Design a spectrophotometer's dark sample housing, 3,000 a year, for 5 to 35 °C; 4 ml spilled inside must leave below the base. In mm from a 10.1 hole in the 2 thick steel base's top face (x along the beam, y back, z up), it meets a 10.1 wide slot at x 89.5, the beam at z 51, the slit plate at x -81.7, lenses of 12.7 and 18 at x -35.7 and 96.7, a 50 x 38 detector board at x 122 (M3 screws at y -20, z 45 and y 20, z 38), a steel shield over it at x 127.7 (M3 screws at y ± 33, z 51) that pinches its 4 mm lead, a shutter blade and its 4.2 spring at x 89.5, the blade's M3 guide screw at z 81, a changer frame on M4 screws at x 20 ± 32, y ± 55, and a 6 pull rod at x 20, z 20, pulled with 50 N. The cover's underside lies at z 91, the lid's ceiling at 123, its hinge rod at y 80, z 117.

One black ABS moulding with 2.5 mm walls keeps light out, catches spills and holds lenses, shutter and detector on one line.

Two 10 mm spigots drop into the base's hole and slot. One spigot is bored 6 mm as the drain; the other holds the shutter's spring in a cup. The frame's screws pass through bosses whose tops lie 5.8 mm above the drain's edge, so even with a blocked drain the floor, 2.5 mm up on average, holds 126 x 154 x 3.3 mm, about 64 ml. These screws clamp the frame through the floor to the base, which spares the walls the 50 N.

On a level floor 4 ml could stand as a puddle about 3 mm deep and 40 mm across that never reaches the hole. So the floor falls 2.8° to the drain from all four sides, and the creases between them, the shallowest way down, fall 2°. There 4 ml pulls downhill with 0.004 kg x 9.81 m/s² x sin 2° = 1.4 mN. Its edge, with wetting angles on ABS of about 65° behind and 85° in front, holds it back with about 0.072 N/m x 0.04 m x (cos 65° - cos 85°) = 1.0 mN. That margin is thin, two of the bosses stand in the creases, and a puddle 3 mm deep can touch the frame, so a milled ABS floor with its bosses, and the frame on them, must first show that 4 ml runs off.

The floor's underside follows its fall, while the walls, bosses and spigots reach down to the base. The floor rises 3.4 mm at most under the frame, and a narrow gap there would hold water like a wick; the bosses leave 2.4 mm. To keep the rods in place, the frame's designer is asked to put its rod holes 2.8 mm lower, 11.7 mm above its underside, and to use M4 x 16 screws instead of M4 x 12. The carriage's designer is asked to make the detent tube and spring 2.8 mm shorter; the carriage then still clears the frame by 0.7 mm.

A 44 mm snout holds the first lens and ends 2.1 mm before the slit plate, room for a squeezed 3 mm foam ring. A box beyond surrounds the detector board.

Outside, a 5 mm ledge lies 3.5 mm under the cover for a foam seal. Above it a rim, lower at front and hinge, reaches 1.2 mm below the lid's ceiling against stray light.

The part in CadQuery (millimetres):

```python
"""Chamber. The brief's datum lies at (268, 102, 14) here; the axes point the same way."""

from math import cos, radians, sin, tan
import cadquery as cq


def slope(angle):
    return tan(radians(angle))


def polar(radius, angle, z=0):
    return cq.Vector(radius * cos(radians(angle)), radius * sin(radians(angle)), z)


RIGHT, BACK = (1, 0, 0), (0, 1, 0)
M3_CLEAR = 3.4
M4_LOOSE = 5
WIDTH = 420
WALL = 3
DRAFT = 0.75
EDGE_R = 4
WELL_X, WELL_W, WELL_Y, SILL_Z = 298.5, 145, 192, 108
ROD_X = 288
ROD_Z = 34
INSERT_D = 4
INSERT_HOLE = 6
LID_Z = 139.5
SKIN = 2.5
HINGE_Y = 182
HINGE_Z = 131
BEAM_Y, BEAM_Z, LAMP_X = 102, 65, 115
FOCAL = 100
GRATING_GAP = 70
HALF_ANGLE = 15
FOIL = 0.3
SPAN = polar(GRATING_GAP, 2 * HALF_ANGLE)
MIRROR_BACK = SPAN.x - SPAN.y
SLIT_OUT = FOCAL * cos(radians(HALF_ANGLE)) - MIRROR_BACK  # from LAMP_X to the slit, where the monochromator's mirror focuses the beam
COLLECTOR_D = 18
BASE_Z = 14
CHAMBER_W, CHAMBER_FRONT, CHAMBER_BACK = 131, 22.5, 182
FLOOR_Z = BASE_Z + SKIN
FALL = 2.8  # of the floor to the drain, from four sides; the creases between them fall 2
FRAME_Z = FLOOR_Z + 5.8  # on bosses, above a spill and 2.4 clear of the falling floor
GASKET_W = 5
GASKET_T = 5
LEDGE_Z = SILL_Z - WALL - 0.7 * GASKET_T
WALL_X = CHAMBER_W / 2 + (BEAM_Z - BASE_Z) * slope(DRAFT)
INLET_PORT = cq.Plane((WELL_X - WALL_X, BEAM_Y, BEAM_Z), BACK, (-1, 0, 0))
OUTLET_PORT = cq.Plane((WELL_X + WALL_X, BEAM_Y, BEAM_Z), BACK, (1, 0, -slope(DRAFT)))
SEAL_D, SEAL_BORE, SEAL_T, LENS_D = 22, 14, 3, 12.7
SNOUT_L = WELL_X - WALL_X - (LAMP_X + SLIT_OUT + FOIL) - 0.7 * SEAL_T
HOUSING, HOUSING_L, HOUSING_W = cq.Plane(OUTLET_PORT.origin, BACK, RIGHT), 61, 48
DETECTOR_LIFT = 25.5
DETECTOR_RIM = 31
SHIELD_SCREWS = HOUSING_L + 5
DETECTOR_HOLES, LEAD_NOTCH = [(-20, 6), (20, 13)], 3.6
ROD_D = 6
FRAME_SCREWS = [(x, y) for x in (-32, 32) for y in (-55, 55)]
VANE_X = WELL_X + WALL_X - SKIN - 4.7
VANE_STUD = 30
CUP_Z = 39
DRAIN, CUP, DRAIN_D, SPIGOT_D, SPIGOT_Z = (ROD_X - 20, BEAM_Y), (VANE_X, BEAM_Y), 6, 10, BASE_Z - 5
CUP_FLOOR = SPIGOT_Z + SKIN


def pair(gap):
    return [(-gap / 2, 0), (gap / 2, 0)]


def block(x, y, length, width, z0, z1, draft=0.0, radius=0.0):
    """A block of this size at z0 that narrows by draft toward z1."""
    if draft < 0:
        more = abs(z1 - z0) * slope(-draft)
        return block(x, y, length + 2 * more, width + 2 * more, z1, z0, -draft, radius and radius + more)
    sketch = cq.Sketch().rect(length, width)
    if radius:
        sketch = sketch.vertices().fillet(radius).reset()
    plane = cq.Plane((x, y, z0), RIGHT, (0, 0, z1 - z0))
    return cq.Workplane(plane).placeSketch(sketch).extrude(abs(z1 - z0), taper=draft)


def peg(places, d, z0, z1, draft=0.0):
    """A round peg at each point of a workplane, d across at z0, that narrows by draft toward z1."""
    solid = (
        cq.Workplane("XZ")
        .polyline([(0, z0), (d / 2, z0), (d / 2 - abs(z1 - z0) * slope(draft), z1), (0, z1)])
        .close()
        .revolve(360, (0, 0), (0, 1))
        .val()
    )
    return places.eachpoint(lambda loc: solid.moved(loc), useLocalCoordinates=True)


def round_tub(grow, z0, z1, draft=0.0):
    """A block with the outline that the sample chamber has at its ledge, grown all round."""
    grow += (LEDGE_Z - BASE_Z) * slope(DRAFT)
    return block(WELL_X, (CHAMBER_FRONT + CHAMBER_BACK) / 2, CHAMBER_W + 2 * grow, CHAMBER_BACK - CHAMBER_FRONT + 2 * grow, z0, z1, draft, EDGE_R + grow)


def above_fall(z):
    """All that lies above a surface that falls to the drain from four sides and meets the drain's edge at z."""
    rise = WIDTH * slope(FALL)
    side = [(0, 0), (WIDTH, rise), (WIDTH, WIDTH), (-WIDTH, WIDTH), (-WIDTH, rise)]
    lowest = (*DRAIN, z - DRAIN_D / 2 * slope(FALL))
    along, across = (cq.Workplane(plane, origin=lowest).polyline(side).close().extrude(2 * WIDTH, both=True) for plane in ("XZ", "YZ"))
    return along.intersect(across)


def tub_room():
    room = block(WELL_X, (CHAMBER_FRONT + CHAMBER_BACK) / 2, CHAMBER_W - 2 * SKIN * (1 - slope(DRAFT)), CHAMBER_BACK - CHAMBER_FRONT - 2 * SKIN, FLOOR_Z, LID_Z + 5, -DRAFT, EDGE_R - SKIN)
    return room.intersect(above_fall(FLOOR_Z))


def under_floor():
    """The hollow that keeps the floor even in thickness; walls, bosses and spigots still stand on the base."""
    feet = cq.Workplane("XY").pushPoints([DRAIN, CUP, *[(ROD_X + x, BEAM_Y + y) for x, y in FRAME_SCREWS]])
    return (
        block(WELL_X, (CHAMBER_FRONT + CHAMBER_BACK) / 2, CHAMBER_W - 2 * SKIN, CHAMBER_BACK - CHAMBER_FRONT - 2 * SKIN, SPIGOT_Z, FRAME_Z, DRAFT, EDGE_R - SKIN)
        .cut(above_fall(BASE_Z))
        .cut(peg(feet, SPIGOT_D + 2, SPIGOT_Z, FRAME_Z, -2))
    )


HOUSING_BOSSES = [*[(x, -y, DETECTOR_LIFT) for x, y in DETECTOR_HOLES], *[(x, y, DETECTOR_RIM) for x, y in pair(SHIELD_SCREWS)]]


def detector_housing():
    part = (
        block(0, 0, HOUSING_L, HOUSING_W, -1, DETECTOR_RIM, DRAFT, 4)
        .cut(block(0, 0, HOUSING_L - 2 * SKIN, HOUSING_W - 2 * SKIN, -1, DETECTOR_RIM, -DRAFT, 1.5))
        .cut(block(0, -HOUSING_W / 2, LEAD_NOTCH, 12, DETECTOR_RIM - LEAD_NOTCH, DETECTOR_RIM, -2))  # the shield pinches the lead here, against pull and light
    )
    for x, y, top in HOUSING_BOSSES:
        boss = cq.Workplane("XY").pushPoints([(x, y)])
        part = (
            part.union(peg(boss, 8.4, -1, top, DRAFT))
            .cut(peg(boss, INSERT_D, top, top - INSERT_HOLE))
            .cut(peg(boss, INSERT_D, top - INSERT_HOLE, 0.4, 0.6))
        )
    return part


top = LID_Z - SKIN - 1.2
part = (
    round_tub(0, LEDGE_Z, BASE_Z, DRAFT)
    .union(round_tub(0, LEDGE_Z, LID_Z, 0.55))
    .union(round_tub(GASKET_W, LEDGE_Z, LEDGE_Z - 2, 3))  # ledge for the gasket
    .union(round_tub(GASKET_W - 2 * slope(3), LEDGE_Z - 2, LEDGE_Z - SKIN, 85))
    .cut(tub_room())
    .cut(under_floor())
)

# the rim stands inside the lid's skirt
skirt_room = (
    cq.Workplane("YZ")
    .polyline([(0, 0), (WELL_Y, 0), (WELL_Y, top), (38, top), (0, top - 19)])
    .close()
    .extrude(WIDTH, both=True)
    .edges(cq.selectors.NearestToPointSelector((0, 38, top)))
    .fillet(20)
)
part = part.intersect(skirt_room)
part = part.cut(block(WELL_X, HINGE_Y - 0.4, WELL_W, 6, HINGE_Z - 3, top, -4))  # clears the hinge rod

# snout with the lens seat
inlet = cq.Workplane(INLET_PORT)
part = (
    part.union(peg(inlet, SEAL_D - 3, -1, SNOUT_L, DRAFT))
    .cut(peg(inlet, LENS_D + 0.2, 0, SNOUT_L, -DRAFT))
    .cut(inlet.cylinder(3 * SKIN, 5))
)

part = part.union(cq.Workplane(obj=detector_housing().val().moved(cq.Location(HOUSING))))
outlet = cq.Workplane(OUTLET_PORT)
part = (
    part.union(peg(outlet, COLLECTOR_D + 3.2, 0, 2.5, 2))
    .cut(peg(outlet, COLLECTOR_D + 0.1, 0, 2.5, -2))
    .cut(outlet.cylinder(3 * SKIN, SEAL_BORE / 2))
    .cut(outlet.pushPoints([(0, VANE_STUD)]).cylinder(3 * SKIN, M3_CLEAR / 2))
)

# two spigots through the base set the chamber on the beam
base = cq.Workplane("XY")
part = part.union(peg(base.pushPoints([DRAIN, CUP]), SPIGOT_D, BASE_Z, SPIGOT_Z, 1))
# a spill leaves under the instrument; the changer frame shades the hole
part = part.cut(peg(base.pushPoints([DRAIN]), DRAIN_D, SPIGOT_Z, FRAME_Z, -1))
# cup for the shutter's spring
part = part.union(peg(base.pushPoints([CUP]), SPIGOT_D, FLOOR_Z, CUP_Z, 0.6))
part = part.cut(peg(base.pushPoints([CUP]), 4.9, CUP_FLOOR, CUP_Z, -0.55))

part = part.cut(cq.Workplane("XZ", origin=(ROD_X, CHAMBER_FRONT, ROD_Z)).cylinder(3 * SKIN, ROD_D / 2 + 0.5))

frame = cq.Workplane("XY", origin=(ROD_X, BEAM_Y, 0)).pushPoints(FRAME_SCREWS)
part = part.union(peg(frame, 10, FLOOR_Z, FRAME_Z, 2)).cut(peg(frame, M4_LOOSE, BASE_Z, FRAME_Z, -1))

result = part
```
